An electronics case hangs under a machine's steel deck. At one end it needs a support, which also holds the screws of a plastic end cap. Dry indoor air; 1,200 a year.

Heights count from the case's underside, widths from its middle, distances outwards from its end. The case is 150 mm wide, with M3 threads in its end at 68.5 mm either side, 6.5 and 66 mm up. The deck's underside is at 87 mm; from the case's end outwards, the deck is only 100 mm wide. M5 screws go up through it 40 mm either side, 13 mm out. The cap's side walls have their inner faces 72 mm from the middle. One M3 screw comes through each, 83 mm up and 8 mm out, and needs a thread.

Cables already lie under the deck, up to 30 mm either side, when this part is put in from below. Cooling air leaves the same way. Allow for a 100 N pull on the case.

Flat support with a few ears: 2 mm galvanised sheet, laser cut and bent, needs no tooling and no paint.

Because the cables are already in place, the sheet is a U, open at the top. Its 60 mm gap slides up past them and lets the air out. Four 3.4 mm holes meet the case's threads.

Two tabs, 18 mm wide, bend outwards under the deck, with 5.5 mm holes for the M5 screws. If they carry the whole 100 N, each has 50 N at 12 mm from the sheet: 600 N·mm over a section of 12 mm³, or 50 MPa, which mild sheet stands easily.

Two side tabs stand 0.1 mm inside the cap's walls and hold M3 clinch nuts. Their 4.2 mm holes are drilled after bending, so the bend's tolerance doesn't shift them.

The model, in FreeCAD:

```python
"""Bulkhead. The case's end is at x = 15, and outwards is -X; y = 0 is the case's middle and z = 0 its underside."""

import FreeCAD as App
import Part
from FreeCAD import Vector

DOWN = Vector(0, 0, -1)
LEFT = Vector(-1, 0, 0)


def grid(xs, ys, zs):
    return [Vector(x, y, z) for x in xs for y in ys for z in zs]


CASE_H = 89
BULKHEAD_SCREWS = grid([2], [-40, 40], [0])
COVER_SCREW_X = 7
CAP_SCREW_Z = 83
HALF = 75
SEAM_X = 15
WALL = 3
SHEET = 2
INNER = HALF - WALL
PORTS = [(y, z) for y in (-68.5, 68.5) for z in (6.5, 66)]  # screw ports of the case
DECK_Z = CASE_H - SHEET


def drill(shape, table):
    """Cuts a table of holes in the shape: diameter, depth, places and direction in each row."""
    return shape.cut([Part.makeCylinder(d / 2, depth, p, along) for d, depth, places, along in table for p in places])


def fold(points, width, t=SHEET):
    """A bend of inside radius t with its two legs: three points of the middle line, on a plane half way across."""
    start, corner, end = points
    u = (start - corner).normalize()
    v = (end - corner).normalize()
    across = u.cross(v)
    diagonal = (u + v).normalize()
    centre = corner + (u + v) * (1.5 * t)

    outer = [centre - v * (2 * t), centre - diagonal * (2 * t), centre - u * (2 * t)]
    inner = [centre - u * t, centre - diagonal * t, centre - v * t]
    start_out, start_in = start - v * (t / 2), start + v * (t / 2)
    end_out, end_in = end - u * (t / 2), end + u * (t / 2)
    profile = Part.Wire([
        Part.makeLine(start_out, outer[0]),
        Part.Arc(*outer).toShape(),
        Part.makeLine(outer[2], end_out),
        Part.makeLine(end_out, end_in),
        Part.makeLine(end_in, inner[0]),
        Part.Arc(*inner).toShape(),
        Part.makeLine(inner[2], start_in),
        Part.makeLine(start_in, start_out),
    ])
    strip = Part.Face(profile).extrude(across * width)
    return strip.translated(across * (-width / 2))


TAB_Y = INNER - 0.1
CAP_NUT_HOLES = [(4.2, SHEET, [Vector(COVER_SCREW_X, s * TAB_Y, CAP_SCREW_Z)], Vector(0, -s, 0)) for s in (-1, 1)]


def bulkhead_blank():
    x, side, top = SEAM_X - SHEET / 2, TAB_Y - SHEET / 2, DECK_Z - SHEET / 2
    half = [(71.7, 3.3), (71.7, 72), (66, 72), (66, 88), (60, 88), (60, 80), (30, 80), (30, 12)]
    outline = half + [(-y, z) for y, z in reversed(half)]
    points = [Vector(SEAM_X, y, z) for y, z in outline]
    wall = Part.Face(Part.makePolygon(points + points[:1])).extrude(LEFT * SHEET)

    folds = []
    for s, (_, y, _) in zip((-1, 1), BULKHEAD_SCREWS):
        folds.append(fold([Vector(x, y, 78), Vector(x, y, top), Vector(-6, y, top)], 18))
        z = CAP_SCREW_Z - 1
        folds.append(fold([Vector(x, s * 64, z), Vector(x, s * side, z), Vector(0, s * side, z)], 12))
    wall = wall.multiFuse(folds).removeSplitter()

    return drill(wall, [
        (3.4, SHEET, [Vector(SEAM_X, y, z) for y, z in PORTS], LEFT),
        (5.5, SHEET, [Vector(x, y, DECK_Z) for x, y, _ in BULKHEAD_SCREWS], DOWN),
    ])


body = bulkhead_blank()
table = CAP_NUT_HOLES

result = drill(body, table)
Part.show(result)
```
